A cageless bearing carries its load on rollers that fill two rows of 25, so 3,000 bearings a year need 150,000 of them. Each runs between a 160.9 mm inner raceway and a 207 mm outer one, with 0.1 mm of radial clearance, in a channel 35.1 mm wide between ribs. Grinding reliefs take 1 mm of the inner raceway at each rib, leaving 33.1 mm to roll on. When the shaft stalls, the worst roller carries 139 kN, and neither it nor the raceways may dent; in steady work it carries about 20 kN. Neighbours touch and rub in gear oil at up to 100 °C.

The raceways and the clearance fix the diameter: (207 − 160.9 − 0.1) / 2 = 23 mm. A length of 35 mm leaves 0.1 mm of end play between the ribs.

At 150,000 a year the blanks are cold headed from 100Cr6 wire in a closed die, then hardened to 61 HRC, tumbled and ground. The plain shape has no undercuts, and the die forms the R1 corners. These keep the 33 mm rolling face off the reliefs.

At 139 kN the pressure on the inner raceway is about 3,880 MPa, below the 4,000 MPa taken as the denting limit. That holds only if the load stays off the ends, where a straight cylinder presses hardest. So the face has a logarithmic crown: nearly straight in the middle, 0.003 mm down at 8 mm out, and 0.06 mm down at each end. The end faces are flat, to run against the ribs.

The model, in FreeCAD:

```python
"""Roller."""

from math import exp, log, radians, sin

import FreeCAD as App
import Part
from FreeCAD import Vector

ROLLER_D = 23
ROLLER_L = 35
ROLLER_CORNER_R = 1
CROWN = 0.06  # drop at each end of the rolling face: no edge bears, up to the static rating
CROWN_RATE = 0.013  # factor of the crown's logarithmic curve


def crown_outline():
    """Points of a roller's rolling face from corner to corner: a logarithmic crown, of the form of ISO/TS 16281."""
    half, reach = ROLLER_L / 2 - ROLLER_CORNER_R, 1 - exp(-CROWN / CROWN_RATE)
    along = [sin(radians(angle)) for angle in range(-90, 91, 5)]
    return [Vector(ROLLER_D / 2 + CROWN_RATE * log(1 - reach * u ** 2), 0, half * u) for u in along]


end = ROLLER_L / 2
outline = crown_outline()
spline = Part.BSplineCurve()
spline.interpolate(outline)
crown = spline.toShape()
rim = outline[-1].x + crown.tangentAt(crown.LastParameter).x * ROLLER_CORNER_R  # the crown runs on into the corner

sides = Part.makePolygon([
    outline[-1],
    Vector(rim, 0, end),
    Vector(0, 0, end),
    Vector(0, 0, -end),
    Vector(rim, 0, -end),
    outline[0],
])
profile = Part.Face(Part.Wire([crown] + sides.Edges))
roller = profile.revolve(Vector(0, 0, 0), Vector(0, 0, 1), 360)

ends = [face for face in roller.Faces if isinstance(face.Surface, Part.Plane)]
corners = [edge for face in ends for edge in face.OuterWire.Edges]
roller = roller.makeFillet(ROLLER_CORNER_R, corners)

result = roller
Part.show(result)
```
